- Job: on the lamp's side of the bracket, keep engine vibration out of a turn signal's arm and stop the arm from turning.
- Datum: the face of the arm's flange, 24 mm across with two flats 22 mm apart.
- Through the middle: a steel sleeve, 18 mm across with flats 12.5 mm apart, parallel to the flange's.
- Bracket: plate 2.5 to 4 mm thick, hole 21 mm with flats 16 mm apart, parallel to the sleeve's.
- Beyond the bracket: a second damper, 9.6 mm thick when free, with a pocket 2 mm deep in the bracket hole's outline.
- A washer closes the stack 17.5 mm from the datum. Both dampers together need 10 to 20% squeeze.
- Loads: 3 N m of twist, and 100 N across the arm about 120 mm out.
- Weather, ozone, sun.
- 100,000 a year.

EPDM stands weather and ozone, and 70 Shore A should be firm enough to return the arm after a push. The part is compression-moulded.

Its free thickness follows from the stack. With 7.1 mm here and 9.6 mm in the other damper, the squeeze is 10% on a 2.5 mm bracket and 19% on a 4 mm one. The 7.1 mm is a 34 mm ring, 5.5 mm thick, plus a raised face of 1.6 mm that bears on the flange. This face keeps 0.2 mm inside the flange's edge and flats, so the steel carries all of it.

A spigot fills the bracket's hole, 21 mm across with flats 16 mm apart. It keys the rubber to the bracket and keeps the sleeve off the plate's edge. It is 4.5 mm long: through the thinnest bracket it just fills the other damper's 2 mm pocket, and on the thickest it still enters by 0.5 mm. The ring's edges are rounded 1.2 mm.

The model, in CadQuery:

```python
"""Outer damper."""

import cadquery as cq

WASHER_D = 24
SPANNER = 22  # the flange is held by two flats while the nut is turned
OUTER_D = 34
DAMPER_T = 5.5
GROOVE_W = 4
GROOVE_D, KEY_W = 21, 16  # the bracket's hole and its two flats
NEST = 0.5
SQUEEZE = 1.6  # the damper is drawn free, so far into the flange, whose face is at z = 0
SLEEVE_D, SLEEVE_FLATS = 18, 12.5  # keyed in the rubber, and too wide to turn in the bracket's hole


def double_d(d, flats):
    """A circle with a flat at +y and at -y."""
    return cq.Sketch().circle(d / 2).rect(d + 1, flats, mode="i")


def make_damper(d):
    """A rubber ring on the sleeve's flats; its face toward +z bears on the motorcycle's bracket."""
    ring = cq.Workplane("XY").circle(d / 2).extrude(DAMPER_T).edges("%CIRCLE").fillet(1.2)
    # it bears on the flange, between the spanner flats
    seat = (
        cq.Workplane("XY")
        .placeSketch(double_d(WASHER_D - 0.4, SPANNER - 0.4))
        .extrude(-SQUEEZE)
    )
    return ring.union(seat)


# a spigot keys it in the bracket
spigot = (
    cq.Workplane("XY", origin=(0, 0, DAMPER_T))
    .placeSketch(double_d(GROOVE_D, KEY_W))
    .extrude(GROOVE_W + NEST)
)
sleeve = (
    cq.Workplane("XY")
    .placeSketch(double_d(SLEEVE_D, SLEEVE_FLATS))
    .extrude(OUTER_D, both=True)
)

result = make_damper(OUTER_D).union(spigot).cut(sleeve)
```
